Under a bus doorway floor, this part forms the rear of a welded box that holds a wheelchair ramp's power unit and controller and supports the floor plate above. Measured back from its front face, down from the floor plate's underside and sideways from the centre line, it meets side walls 704 mm apart, with flanges 47 mm wide along their tops; floor screws 212 back, at 339 each side, 121 near and 73 far; cover hooks 30 wide, 201 to 241 back, at 230 each side; a power unit 78 high, 35 to 189 back, on four M6 screws centred 151 back and 200 far; two hoses 66 far, 29.5 and 61.5 down; two 12 mm sensors 255 and 285 near, 45.5 down; a controller on four M4 studs centred 115 back and 160 near; a bottom cover on three M5 screws 23 back, on the centre line and 200 each side; and, 260 back and 47 down, two 18 mm battery posts 95 and 30 near, each with two M5 screws, and a 16 mm vehicle socket 35 far. Two bulkheads, 83.5 each side, push on its front with 2.6 kN each, vertically, salt water gets in, the bus leaves 112 mm of depth, and 800 are needed a year.

The part has to hold equipment, support a floor and shed salt water, so I make it from 3 mm 304 stainless sheet, cut flat and bent. Three bends give the rear ledge, rear wall, floor and front wall in one piece, which leaves the ends to weld to the side walls.

It is 92 mm deep outside, so the 78 mm power unit stands clear under the floor. The ledge stops 195 mm behind the front face. That leaves an opening of 192 mm, through which the unit goes in from above.

Two notches in the ledge, 40 mm wide, clear the cover's hooks. The front wall's top corners are cut away for the side walls' flanges. Its full-height web takes 2.6 kN from each bulkhead along its own plane, where sheet is stiff. One 24 × 58 mm slot passes both hose ends. Nine 16 mm holes along the rear of the floor let water out.

CAD program (CadQuery, mm):

```python
"""Pan. x runs forward, y to the far side, z up; the front face is at x = -275, the floor plate's underside at z = -11."""

import cadquery as cq

SIDES = (-1, 1)  # near, far
CLEAR = {4: 4.5, 5: 5.5, 6: 6.6}
SHAFT = (-199.5, -56.5)
PORT_Y = 66
TARGETS = [(-255, 138), (-285, -86)]  # the two sensors: place across, then an angle that this part doesn't use
SEAT = -11
PAN_SCREWS = [(-487, y) for y in (-339, -121, 73, 339)]
WALL = 3
WALL_R = 4
BOX_Y = 352
FLANGE_Y = 305
PAN_REAR = -535
PAN_LEDGE = -470
PAN_FRONT = -275
PAN_Z = -103
LEDGE_Z = -50
CLINCH_HOLE = {4: 5.4, 5: 6.4}
BOTTOM_SCREWS = [(x, y, z) for x, z in ((-298, PAN_Z), (-102, LEDGE_Z)) for y in (-200, 0, 200)]
TAB_X, TAB_Y = -496, (-230, 230)
DRAINS = [(-500, i * 75) for i in range(-4, 5)]  # let water out and air to the motor
PUMP_AT = (-426, 200)
PUMP_SCREWS = [(PUMP_AT[0] + a * 22, PUMP_AT[1] + b * 20) for a in SIDES for b in SIDES]
POST_Y, POST_SCREWS, SOCKET_Y, POST_Z = (-95, -30), (-18, 18), 35, -58
CASE_AT = (-390, -160)
CASE_STUDS = [(a * 68, b * 55) for a in SIDES for b in SIDES]


def block(x0, x1, y0, y1, z0, z1):
    """Box between its limits."""
    return cq.Workplane("XY", origin=(x0, y0, z0)).box(x1 - x0, y1 - y0, z1 - z0, centered=False)


# bent sheet: rounded outside, hollow, open above from the ledge to the front
bends = "|Y and (<X or <Z)"
cavity = block(PAN_REAR + WALL, PAN_FRONT - WALL, -BOX_Y, BOX_Y, PAN_Z + WALL, SEAT - WALL)
part = (
    block(PAN_REAR, PAN_FRONT, -BOX_Y, BOX_Y, PAN_Z, SEAT)
    .edges(bends).fillet(WALL_R + WALL)
    .cut(cavity.edges(bends).fillet(WALL_R))
    .cut(block(PAN_LEDGE, PAN_FRONT - WALL, -BOX_Y, BOX_Y, SEAT - WALL, SEAT))
)

# floor screws, room for the cover's tabs
for y in TAB_Y:
    part = part.cut(block(TAB_X - 24, PAN_LEDGE, y - 20, y + 20, SEAT - WALL, SEAT))
seat = cq.Workplane("XY", origin=(0, 0, SEAT))
part = part.cut(seat.pushPoints(PAN_SCREWS).circle(CLINCH_HOLE[5] / 2).extrude(-WALL))

# pump, drains, controller, bottom cover
floor = cq.Workplane("XY", origin=(0, 0, PAN_Z))
for places, d in (
    (PUMP_SCREWS, CLEAR[6]),
    (DRAINS, 16),
    ([(CASE_AT[0] + x, CASE_AT[1] + y) for x, y in CASE_STUDS], 4),
    ([p[:2] for p in BOTTOM_SCREWS[:3]], CLINCH_HOLE[5]),
):
    part = part.cut(floor.pushPoints(places).circle(d / 2).extrude(WALL))

# battery posts, vehicle socket
rear = cq.Workplane("YZ", origin=(PAN_REAR, 0, 0))
for places, d in (
    (POST_Y, 18.5),
    ([y + step for y in POST_Y for step in POST_SCREWS], CLEAR[5]),
    ([SOCKET_Y], 16.5),
):
    part = part.cut(rear.pushPoints([(y, POST_Z) for y in places]).circle(d / 2).extrude(WALL))

# side flanges, hoses, sensors
for y0, y1 in ((-BOX_Y, 1 - FLANGE_Y), (FLANGE_Y - 1, BOX_Y)):
    part = part.cut(block(PAN_FRONT - WALL, PAN_FRONT, y0, y1, SEAT - WALL - WALL_R, SEAT))
front = cq.Workplane("YZ", origin=(PAN_FRONT, 0, 0))
part = part.cut(front.center(PORT_Y, SHAFT[1]).rect(24, 58).extrude(-WALL).edges("|X").fillet(8))
part = part.cut(front.pushPoints([(y, SHAFT[1]) for y, _ in TARGETS]).circle(12.5 / 2).extrude(-WALL))

result = part
```
